An optical encoder on the back of a motor needs a body to hold its spindle, disc and circuit board in line. Datum: the mounting plane, z = 0, outward positive, and the spindle axis.

- Motor cover: 50 mm bore; M4 threads at (24, 40) and quarter-turn copies; a 56 × 2 mm O-ring seals the plane
- Spindle: two 8 × 16 × 5 mm bearings at z = -7 to -2 and 3 to 8, bonded in; 20 N preload, 2000 rpm
- Code disc: 40 mm diameter, z = 12.8 to 13.8
- Board: underside at z = 17.7; three M2.5 screws on a 51 mm circle at 30°, 150° and 270°
- Plastic cap: seats at z = 5; four 2.9 mm tapping screws from below at (-22, 37) and copies, heads 2.4 mm high
- Two sensor leads pass through a 4.5 mm seal hole, 18.5 mm out at 180°
- Up to 87 °C; 20,000 a year

Spindle and board must keep their places to a fraction of a disc line, so one rigid piece holds both. It is die-cast in A380.

The flange is a cross, 90 mm over its arms, 58 mm wide and 5 mm thick. A pilot 49.97 mm across and 7 mm long enters the cover. Pilot and bearing bore are turned from the same side, so they run true to each other. The bore ends at a lip at z = 8, which stops the outer bearing.

Three posts rise to z = 17.7 for the board. They start 6.5 mm thick and stand 2.4 mm clear of the disc. Their tops are machined to one height.

A groove 1.55 mm deep squeezes the 2 mm O-ring by 22.5 %. All mounting and cap screws lie outside it, and the lead hole lies inside. The cap screws' heads sink into 2.7 mm deep seats, clear of the mounting plane. A pocket between hub and pilot keeps the casting from being a solid block.

The part in FreeCAD (millimetres):

```python
"""Encoder base."""

import math
import FreeCAD as App
import Part
from FreeCAD import Vector

FINE_STOCK = 0.6
DRAFT = 1.5  # degrees
LEAD_IN = 0.5  # on the pilot
PIGTAIL_ANGLE = 180  # the encoder's two leads run out along this radius
LEAD_SEAL_R, LEAD_SEAL_HOLE = 18.5, 4.5  # in the encoder base, within its O-ring
SPINDLE_BEARING = (8, 16, 5, 10.6)  # 688
INNER_SPACER = (8.05, 10.4, 5)  # between the spindle's bearings: bore, outside, length
CROSS_L, CROSS_W, CROSS_R = 90, 58, 4.5
BASE_T = 5
BASE_POCKET_Z = 1  # the floor of the pocket between hub and pilot
ENCODER_PILOT_D, ENCODER_PILOT_L = 50, 7
MOUNT_SCREW_AT = (24, 40)  # and three more, a quarter turn apart
TOWER_AT = (-22, 37)
ENCODER_HOLE = 4.5
O_RING_ID, O_RING_CORD = 56, 2
O_GROOVE_W, O_GROOVE_DEPTH = 2.65, 1.55
SPINDLE_HUB_D = 23
SPINDLE_BEARING_Z = -ENCODER_PILOT_L
SPINDLE_SPACER_Z = SPINDLE_BEARING_Z + SPINDLE_BEARING[2]
SPINDLE_BEARING_END = SPINDLE_SPACER_Z + INNER_SPACER[2] + SPINDLE_BEARING[2]
SPINDLE_LIP_D, SPINDLE_LIP_T = 14, 1.3
BOARD_Z = 17.7
BOARD_PCD = 51
BOARD_ANGLES = (30, 150, 270)
BOARD_POST_D = 6.5
BOARD_SCREW = 2.5
BOARD_THREAD = 6
TAPPING_HOLE = 3.2
CAP_SCREW_SEAT_D, CAP_SCREW_SEAT_Z = 6.5, 2.7  # from below
THREAD_PITCH = {2.5: 0.45, 3: 0.5, 4: 0.7, 5: 0.8, 6: 1, 8: 1.25}
TAP_DRILL = {2.5: 2.05, 3: 2.5, 4: 3.3, 5: 4.2, 6: 5, 8: 6.8}


def tan(degrees):
    return math.tan(math.radians(degrees))


def polar(radius, degrees):
    return radius * math.cos(math.radians(degrees)), radius * math.sin(math.radians(degrees))


def pinwheel(point):
    """A point and its three copies, a quarter turn apart."""
    x, y = point
    return [(x, y), (-y, x), (-x, -y), (y, -x)]


def revolved(points):
    """A closed outline of (radius, z), revolved about the axis."""
    outline = [Vector(r, 0, z) for r, z in points]
    face = Part.Face(Part.makePolygon(outline + outline[:1]))
    return face.revolve(Vector(0, 0, 0), Vector(0, 0, 1), 360)


def beyond(contour, z):
    """What a lathe takes away between a contour and the plane at z."""
    return revolved([*contour, (contour[-1][0], z), (contour[0][0], z)])


def within(contour):
    """What lies between a contour and the axis."""
    return revolved([(0, contour[0][1]), *contour, (0, contour[-1][1])])


def drill_depth(thread, depth):
    return depth + 2 * THREAD_PITCH[thread]


def holes(points, d, z_from, z_to):
    """Cylinders to cut, from the lower z to the upper."""
    return [Part.makeCylinder(d / 2, z_to - z_from, Vector(x, y, z_from)) for x, y in points]


def tapped_holes(points, z, thread, depth):
    return (holes(points, thread, z - depth, z)
            + holes(points, TAP_DRILL[thread], z - drill_depth(thread, depth), z))


BOARD_POINTS = [polar(BOARD_PCD / 2, angle) for angle in BOARD_ANGLES]
LEAD_SEAL_AT = polar(LEAD_SEAL_R, PIGTAIL_ANGLE)


def cone(d, z_from, z_to, degrees=DRAFT, at=(0, 0)):
    """A cored hole or a boss that is d across where it starts, and narrows."""
    height = abs(z_to - z_from)
    direction = Vector(0, 0, 1 if z_to > z_from else -1)
    return Part.makeCone(d / 2, d / 2 - height * tan(degrees), height, Vector(*at, z_from), direction)


def pins(points, d, z_from, z_to, degrees=DRAFT):
    """Drafted bosses, or the cores of holes."""
    return [cone(d, z_from, z_to, degrees, point) for point in points]


def ring(r_from, r_to, height):
    return revolved([(r_from, 0), (r_to, 0), (r_to, height), (r_from, height)])


SPINDLE_SEAT_R = SPINDLE_BEARING[1] / 2 + 0.01
BASE_PILOT_R = ENCODER_PILOT_D / 2 - 0.015
BASE_CONTOUR = [(0, -ENCODER_PILOT_L), (BASE_PILOT_R - LEAD_IN, -ENCODER_PILOT_L), (BASE_PILOT_R, LEAD_IN - ENCODER_PILOT_L), (BASE_PILOT_R, 0), (CROSS_L * 0.6, 0)]
SPINDLE_BORE = [(SPINDLE_SEAT_R + 0.3, -ENCODER_PILOT_L), (SPINDLE_SEAT_R, 0.3 - ENCODER_PILOT_L), (SPINDLE_SEAT_R, SPINDLE_BEARING_END), (SPINDLE_LIP_D / 2 - 0.5, SPINDLE_BEARING_END)]
O_GROOVE_R = (O_RING_ID + O_RING_CORD) / 2


def cross_outline(z, inset=0):
    """The flange of the encoder."""
    a, b = CROSS_L / 2 - inset, CROSS_W / 2 - inset
    outer, inner = CROSS_R - inset, CROSS_R + inset
    quarter = [(a, b, outer), (b, b, inner), (b, a, outer)]
    corners = []
    for turn in range(4):
        for x, y, r in quarter:
            corners.append((Vector(*pinwheel((x, y))[turn], z), r))

    arcs = []
    for i, (corner, r) in enumerate(corners):
        back = (corners[i - 1][0] - corner).normalize()
        ahead = (corners[(i + 1) % len(corners)][0] - corner).normalize()
        middle = corner + (back + ahead) * (r * (1 - math.sqrt(0.5)))
        arcs.append((corner + back * r, middle, corner + ahead * r))

    edges = []
    for i, (start, middle, end) in enumerate(arcs):
        edges.append(Part.Arc(start, middle, end).toShape())
        edges.append(Part.LineSegment(end, arcs[(i + 1) % len(arcs)][0]).toShape())
    return Part.Wire(edges)


def base_casting():
    """As it leaves the die, which parts at the flange's underside."""
    pilot_end, hub_end = -ENCODER_PILOT_L - FINE_STOCK, SPINDLE_BEARING_END + SPINDLE_LIP_T
    inset = (BASE_T + FINE_STOCK) * tan(2)
    casting = Part.makeLoft([cross_outline(-FINE_STOCK), cross_outline(BASE_T, inset)], True, True)
    casting = casting.fuse(cone(ENCODER_PILOT_D + 2 * FINE_STOCK, 0, pilot_end, 2))
    hub, rim = SPINDLE_HUB_D / 2, ENCODER_PILOT_D / 2 - 3
    casting = casting.cut(revolved([(hub - 0.4, pilot_end), (rim + 0.4, pilot_end), (rim, BASE_POCKET_Z), (hub, BASE_POCKET_Z)]))
    bosses = [cone(SPINDLE_HUB_D, BASE_T, hub_end, 3)]
    bosses += pins(BOARD_POINTS, BOARD_POST_D, BASE_T, BOARD_Z + FINE_STOCK)
    casting = casting.multiFuse(bosses).removeSplitter()
    casting = casting.cut(cone(2 * SPINDLE_SEAT_R - FINE_STOCK / 2, pilot_end, SPINDLE_BEARING_END - FINE_STOCK, 1.8))
    casting = casting.cut(cone(SPINDLE_LIP_D + 0.1, hub_end, BASE_T, 3))
    return casting.removeSplitter()


base = base_casting()
base = base.cut(beyond(BASE_CONTOUR, -10))
base = base.cut(ring(O_GROOVE_R - O_GROOVE_W / 2, O_GROOVE_R + O_GROOVE_W / 2, O_GROOVE_DEPTH))
base = base.cut(within(SPINDLE_BORE))
base = base.cut(Part.makeBox(CROSS_L, CROSS_L, 10, Vector(-CROSS_L / 2, -CROSS_L / 2, BOARD_Z)))

drilled = tapped_holes(BOARD_POINTS, BOARD_Z, BOARD_SCREW, BOARD_THREAD)
drilled += holes(pinwheel(MOUNT_SCREW_AT), ENCODER_HOLE, -1, BASE_T + 1)
drilled += holes([LEAD_SEAL_AT], LEAD_SEAL_HOLE, -1, BASE_T + 1)
drilled += holes(pinwheel(TOWER_AT), TAPPING_HOLE, -1, BASE_T + 1)
drilled += holes(pinwheel(TOWER_AT), CAP_SCREW_SEAT_D, -1, CAP_SCREW_SEAT_Z)
for hole in drilled:
    base = base.cut(hole)

result = base.removeSplitter()
Part.show(result)
```
